The rudder hangs behind a fin 296 mm wide and 3 mm thick, steers a hovering aircraft in the propeller's wash, and is one of the edges the aircraft stands on. From its hinge line, which lies in one face, the ground is 50.5 mm back, and the first 1.5 mm must stay free. It turns 30° each way between two wing surfaces whose inner edges stand 29.5 mm from the centre at the ground and close in by 1 mm for every 5 mm of height. A polypropylene hinge film is welded along the front edge, and the weld needs a steel bar behind it. Horns clamp both faces with 2 mm screws 57 and 65 mm above the wing's mid-plane, 7.6 mm behind the hinge, with a 13 x 5 mm block between them inside the sheet. The servo's limit is 0.11 N m. One a year.

The gap between the neighbours sets the chord and throw together. At 30° a surface reaching the ground swings its edge to 26.8 mm off centre, where the neighbours stand at 28.2 mm; the clearance is 1.4 mm.

I cut it from 3 mm twin-wall polypropylene, which welds to the film and weighs about 7 g at this size. The outline is routed. Flutes run along the hinge, and the chord is 15 of them plus a web, 48.95 mm. That closes the front edge and leaves a whole flute for the welding bar.

The width matches the fin's 296 mm. The two ground corners have a 15 mm radius, which leaves a straight standing edge of 266 mm. A slot of 14.65 x 5.3 mm, centred 61 mm above the wing, takes the block that keeps the horn screws from crushing the sheet.

The model, in build123d:

```python
"""Rudder, lying flat: x is the height above the wing's mid-plane, y runs forward from the ground, with the hinge line at 50.475, and z = 0 is the middle of the sheet."""

from math import radians, tan
from build123d import *

SHEET = 3
FACE = SHEET / 2
FLUTE = 3.25
SKIN, WEB = 0.2, 0.2
SLOT_PLAY = 0.3  # the slot is this much wider than the block in it
CORNER = 1.1
RUDDER_FLUTES = 15
RUDDER_CHORD = RUDDER_FLUTES * FLUTE + WEB
HINGE_GAP = FLUTE - WEB
RUDDER_Z = RUDDER_CHORD + HINGE_GAP / 2
SPAN = 690
FIN = 148
RUDDER_CORNER = 15
RUDDER_HORN_Y = 70  # so high that the elevons pass the rudder's horns and lines at any throw, also when the fin leans or bends
HORN_T = 2
HORN_FRONT = 20
FOOT_WIDTH = 10
FOOT_SETBACK = 3
FOOT_MIDDLE = (HORN_T * tan(radians(HORN_FRONT)) - FOOT_WIDTH) / 2 - FOOT_SETBACK
HORN_SCREWS = (6, 14)
SPACER_LENGTH, SPACER_WIDTH = 13, 5  # a sawn block in the sheet between the feet, so that the screws don't crush the flutes
SPACER_X = sum(HORN_SCREWS) / 2
RUDDER_SPACER = RUDDER_HORN_Y + HORN_T / 2 - SPACER_X
SPACER_SLOT = (SPACER_LENGTH + 1.5 * CORNER, SPACER_WIDTH + SLOT_PLAY, CORNER)


def flute_numbers(outline):
    """The flutes that cross an outline, counted from the trailing edge."""
    box = outline.bounding_box()
    return range(int(box.min.Y / FLUTE + 0.01), int((box.max.Y - WEB) / FLUTE + 0.99))


def rudder_outline():
    with BuildSketch() as outline:
        Rectangle(2 * FIN, RUDDER_CHORD, align=(Align.CENTER, Align.MIN))
        fillet(outline.vertices().group_by(Axis.Y)[0], RUDDER_CORNER)
        with Locations((RUDDER_SPACER, RUDDER_Z + FOOT_MIDDLE)):
            RectangleRounded(*SPACER_SLOT, mode=Mode.SUBTRACT)
    return outline.sketch


outline = rudder_outline()

with BuildPart() as sheet:
    extrude(outline, amount=FACE, both=True)
    with BuildSketch(Plane.YZ):
        with Locations([((k + 0.5) * FLUTE + WEB / 2, 0) for k in flute_numbers(outline)]):
            Rectangle(FLUTE - WEB, SHEET - 2 * SKIN)
    extrude(amount=SPAN, both=True, mode=Mode.SUBTRACT)

result = sheet.part
```
